This is the housing of a drone's camera head. It tilts between two arms. Datum: the tilt axis, at mid-length.

- The arms' inner faces are 87 mm to each side, and a base passes 41 mm from the axis.
- A tilt motor, 40 mm in diameter and 20 mm long, stands on the left arm. It drives the housing by four M3 screws on a 10 mm radius.
- The right end is closed by a given 3 mm cap, from 77 to 80 mm, with screws of 2.9 mm at three places, 33 mm from the axis: above, below and behind it. The cap carries a camera shelf, 56 mm wide and 3 mm thick, its top 21 mm below the axis and reaching to 47 mm left.
- The day camera looks out 32 mm right through glass of 34 x 1.5 mm. The thermal lens, 26 mm wide, is 28 mm left and needs a seal. Both lenses end 30 mm from the axis.

The whole weighs 0.5 kg and sees 15 g, so 74 N. Rain reaches it. 60 a year.

The housing needs a motor seat, guides for a shelf and two sealed windows in little room. I sinter it from PA12 and paint it, as 60 a year do not pay for a mould.

It is a tube of 80 mm diameter, which clears the base by 1 mm as it tilts, and 157 mm long without the cap. The wall is 2 mm. One side is flattened 34 mm from the axis, so the windows have a plane seat, and there the wall is 3 mm.

The glass sits in a recess 1.5 mm deep, with a 30 mm opening behind it. The thermal lens has a 24 mm opening for its seal.

On the left a well 43 mm wide and 13 mm deep takes part of the motor, which shortens the head. Its 3 mm floor has the four screw holes.

Two grooved rails hold both edges of the camera shelf, so it is not left hanging from the cap. Their mouths flare to guide it in. Further in, the shelf has 0.6 mm on each face and at each edge. Sintering strays by 0.2 to 0.3 mm on either piece, so up to 0.6 mm between them, and with 0.1 mm the shelf could jam. Paint would take more: the grooves stay unpainted, and I ask the cap's designer to leave the shelf bare too. A dab of neutral silicone in the far end of each groove takes up the play, and tears when the cap is pulled out. Three bosses take the cap's screws.

Left bare, the seam at the cap and the holes of the four motor screws would let rain creep in to the cameras. The 2 mm rim and the bosses' faces get a bead of neutral silicone as the cap goes on, and the motor screws some under their heads. To reach the cameras, the bead is cut, and a new one laid afterwards.

The part in CadQuery (millimetres):

```python
"""Camera drum."""

import cadquery as cq

SIDES = (-1, 1)
GLUE = 0.1
DRUM_D = 80
DRUM_LENGTH = 160
DRUM_WALL = 2
DRUM_FLAT, DRUM_GAP, DRUM_CAP, DRUM_SCREW_R, CAMERA_SHELF = 34, 7, 3, 33, -21
DAY_CAMERA, THERMAL_CAMERA = (32, 50, 34), (-28, 38, 28)  # x, width, window
WINDOW = 1.5
SHELF_HALF, SHELF_PLAY = 28, 0.6  # the play is on each face and at each edge, for two sintered pieces
YOKE_HALF = DRUM_LENGTH / 2 + DRUM_GAP
TILT_MOTOR = (40, 20, 14, 10)

DRUM_FLOOR = TILT_MOTOR[1] - YOKE_HALF
DRUM_CAP_HOLES = [(0, DRUM_SCREW_R), (-DRUM_SCREW_R, 0), (0, -DRUM_SCREW_R)]


def across(x, z=0):
    """A workplane across the drum's axis."""
    return cq.Workplane("YZ", origin=(x, 0, z))


def drum_section(inset, flat):
    return cq.Sketch().circle(DRUM_D / 2 - inset).push([(flat + 10, 0)]).rect(20, DRUM_D, mode="s")


front, rear = -DRUM_LENGTH / 2, DRUM_LENGTH / 2 - DRUM_CAP
low, high = CAMERA_SHELF - DRUM_CAP, CAMERA_SHELF
middle = (low + high) / 2
groove_width, groove_height = 2 * (SHELF_HALF + SHELF_PLAY), high - low + 2 * SHELF_PLAY

groove = across(front, middle).rect(groove_width, groove_height).extrude(rear - front)
wedge = (
    across(rear - 8, middle)
    .rect(groove_width, groove_height)
    .workplane(offset=4)
    .rect(groove_width, groove_height + 2)
    .loft(ruled=True)
)

# their grooves carry both edges of the cameras' shelf
rail_inside = SHELF_HALF - 2.5
rails = (
    across(DRUM_FLOOR + 18, middle)
    .pushPoints([(side * (rail_inside + DRUM_D) / 2, 0) for side in SIDES])
    .rect(DRUM_D - rail_inside, high - low + 6)
    .extrude(rear - 4 - (DRUM_FLOOR + 18))
    .cut(groove)
    .cut(wedge)
    .intersect(across(front).placeSketch(drum_section(DRUM_WALL / 2, DRUM_FLAT - 1)).extrude(DRUM_LENGTH))
)

part = (
    across(front)
    .placeSketch(drum_section(0, DRUM_FLAT))
    .extrude(rear - front)
    .cut(across(front + DRUM_WALL).placeSketch(drum_section(DRUM_WALL, DRUM_FLAT - 3)).extrude(DRUM_LENGTH))
    .union(rails)
)

# the motor's well
part = (
    part.union(across(front + 1).circle((TILT_MOTOR[0] + 7) / 2).extrude(DRUM_FLOOR + DRUM_CAP - front - 1))
    .cut(across(front).circle((TILT_MOTOR[0] + 3) / 2).extrude(DRUM_FLOOR - front))
)

# silicone under the screws' heads seals them
part = (
    part.copyWorkplane(across(DRUM_FLOOR + DRUM_CAP))
    .polarArray(TILT_MOTOR[3], 45, 360, 4)
    .hole(3.4, depth=DRUM_CAP)
)

part = (
    part.union(
        across(rear)
        .pushPoints(DRUM_CAP_HOLES)
        .circle(DRUM_D / 2 - DRUM_SCREW_R - 1.25)
        .extrude(-12)
    )
    .copyWorkplane(across(rear))
    .pushPoints(DRUM_CAP_HOLES)
    .hole(2.3, depth=13 - DRUM_CAP)
)

for x, _, diameter in (DAY_CAMERA, THERMAL_CAMERA):
    part = (
        part.copyWorkplane(cq.Workplane("ZX", origin=(x, DRUM_FLAT, 0)))
        .cboreHole(diameter - 4, diameter + 2 * GLUE, WINDOW, depth=WINDOW + 3)
    )

result = part
```
